Design the low-voltage winding for one phase of a 315 kVA dry-type transformer.

- 30 turns, 231 V, 455 A; 577 A when fans run. At most 500 W of loss at 455 A and 120 °C.
- Average rise 100 K in air of 40 °C.
- It survives 7.6 kA for 2 s.
- Datum: the limb's axis. The former inside has straight sides at x = ±76 mm and round ends about y = -46 and 62.
- Behind, an 80 x 6 start bar lies in the bore with its outer face at y = 126. An 80 mm wide finish bar lies outside, with its inner face at y = 152.
- The high-voltage turns begin 137 mm from the same two centres. Keep at least 33 mm from them.
- The insulated coil is 590 high. Leave at least 10 mm at each end for sealing.
- Temperature sensors in pockets 8 mm square must sit within the winding.
- 1,800 a year.

At 455 A and only 30 turns I wind copper foil, one turn to a layer. Neighbouring turns differ by 7.7 V, so thin prepreg between them is enough, and it bonds them when cured. The current can also spread over the foil's height to match the outer coil, which keeps the axial short-circuit force low.

The foil is 560 x 0.45 mm, 252 mm², and carries 1.8 A/mm². About 23 m of it has 2.2 mΩ at 120 °C, so it loses 455² x 0.0022 = 460 W. Its height leaves 15 mm at each end for the seal.

The turns form two groups, each 9 mm thick, with an 8 mm air duct between. The duct gives four cooled faces instead of two and takes the sensor pockets. At the rear the foil crosses the duct in a bridge 20 mm wide.

The bore has a flat 82 mm wide there, on which the start bar lies. Round the ends the outside radius is 102, which leaves 35 mm to the high-voltage turns.

The part in FreeCAD (millimetres):

```python
"""LV winding."""

import math

import FreeCAD as App
import Part
from FreeCAD import Vector

ARC_FRONT, ARC_REAR = -46, 62  # centres of the oblong coils' ends; the rear one leaves room for the LV bars
LV_R = 76
LV_GROUP = 9
LV_DUCT = 8
LV_FOIL_H = 560
LV_BUILD = 2 * LV_GROUP + LV_DUCT
LV_FLAT = 126  # flat of the bore, on which the start bar lies
LV_CROSSOVER = 20


def oblong(r, rear_flat):
    """A coil's outline at radius r, with a flat where a bar lies."""
    angle = math.asin((rear_flat - ARC_REAR) / r)
    x_flat = r * math.cos(angle)
    x_mid = r * math.cos(angle / 2)
    y_mid = ARC_REAR + r * math.sin(angle / 2)

    front_right, front_left = Vector(r, ARC_FRONT, 0), Vector(-r, ARC_FRONT, 0)
    rear_right, rear_left = Vector(r, ARC_REAR, 0), Vector(-r, ARC_REAR, 0)
    flat_right, flat_left = Vector(x_flat, rear_flat, 0), Vector(-x_flat, rear_flat, 0)

    curves = [
        Part.LineSegment(front_right, rear_right),
        Part.Arc(rear_right, Vector(x_mid, y_mid, 0), flat_right),
        Part.LineSegment(flat_right, flat_left),
        Part.Arc(flat_left, Vector(-x_mid, y_mid, 0), rear_left),
        Part.LineSegment(rear_left, front_left),
        Part.Arc(front_left, Vector(0, ARC_FRONT - r, 0), front_right),
    ]
    return Part.Face(Part.Wire([c.toShape() for c in curves]))


def lv_outline(build):
    return oblong(LV_R + build, rear_flat=LV_FLAT + build)


def lv_section():
    outer = lv_outline(LV_BUILD).cut(lv_outline(LV_GROUP + LV_DUCT))
    inner = lv_outline(LV_GROUP).cut(lv_outline(0))
    # the foil crosses the duct between the two bars
    crossover = Part.makePlane(LV_CROSSOVER, LV_DUCT, Vector(-LV_CROSSOVER / 2, LV_FLAT + LV_GROUP, 0))
    return outer.Faces + inner.Faces + [crossover]


parts = [
    face.translated(Vector(0, 0, -LV_FOIL_H / 2)).extrude(Vector(0, 0, LV_FOIL_H))
    for face in lv_section()
]
winding = parts[0].multiFuse(parts[1:]).removeSplitter()

result = winding
Part.show(result)
```
